Choose the switch for the primary side of a 250 W supply. Three are used in each unit: one in the boost stage, two in the half bridge, so 300,000 a year.

It blocks 395 V and carries no more than 2.8 A rms. Allow about 3 W of loss. It shares a heat sink with other devices at different potentials, and the sink itself is tied to the primary's return.

The sink's flat face is x = 0, the board's top z = 0. The sink has an M3 thread at z = 17.9 on the device's centreline. The board is 1.6 mm thick with 1.2 mm holes at x = 3.7, y = ±2.54, and at x = 7.5, y = 0. Neighbours along the sink are at least 14 mm away, centre to centre. Air at the sink may reach 60 °C.

A shared sink means the package's back must insulate, or every device needs a pad and a bush. I take a fully moulded TO-220F, which screws straight on.

The die is rated 600 V, which leaves a third in hand above 395 V. At 0.19 ohm, 2.8 A rms loses 2.8² x 0.19 = 1.5 W cold; the rest of the 3 W is for switching and the higher resistance when hot.

The body is 10.2 mm wide, leaving 3.8 mm to a like neighbour at 14 mm. It is 16 mm high and 4.6 mm thick, thinned to 2.8 mm at the top, where a 3.2 mm hole takes the M3 screw.

The middle lead is cranked 3.8 mm forward to meet its hole. On the board this puts it 4.6 mm from the outer leads, centre to centre, instead of 2.54 mm, a useful gain at this voltage. The leads pass 1.5 mm through the board for soldering.

The part in FreeCAD (millimetres):

```python
"""MOSFET."""

import FreeCAD as App
import Part
from FreeCAD import Vector

BOARD_T = 1.6
PITCH = 2.54
SINK_H = 26
FIN_T = 1.5
FINS = 6
FIN_PITCH = (SINK_H - FIN_T) / (FINS - 1)
BOLT_Z = FIN_T / 2 + 3.5 * FIN_PITCH
LEAD_L = BOARD_T + 1.5
MOSFET_LEADS = 0.9, [(3.7, -PITCH), (7.5, 0), (3.7, PITCH)]

d, places = MOSFET_LEADS
width = 10.2
height = 16
thick = 4.6
tab = 2.8

top = BOLT_Z + 3.4
bottom = top - height

profile = Part.makePolygon([
    Vector(0, -width / 2, bottom),
    Vector(thick, -width / 2, bottom),
    Vector(thick, -width / 2, BOLT_Z - 3.4),
    Vector(tab, -width / 2, BOLT_Z - 3.4),
    Vector(tab, -width / 2, top),
    Vector(0, -width / 2, top),
    Vector(0, -width / 2, bottom),
])
package = Part.Face(profile).extrude(Vector(0, width, 0))

leads = []
for x, y in places:
    lead = Part.makeCylinder(d / 2, LEAD_L + bottom + 1, Vector(x, y, -LEAD_L))
    link = Part.makeBox(x - (tab - 1), 0.6, 0.6, Vector(tab - 1, y - 0.3, bottom))
    leads += [lead, link]
package = package.multiFuse(leads)

bolt_hole = Part.makeCylinder(1.6, tab, Vector(0, 0, BOLT_Z), Vector(1, 0, 0))

result = package.cut(bolt_hole).removeSplitter()
Part.show(result)
```
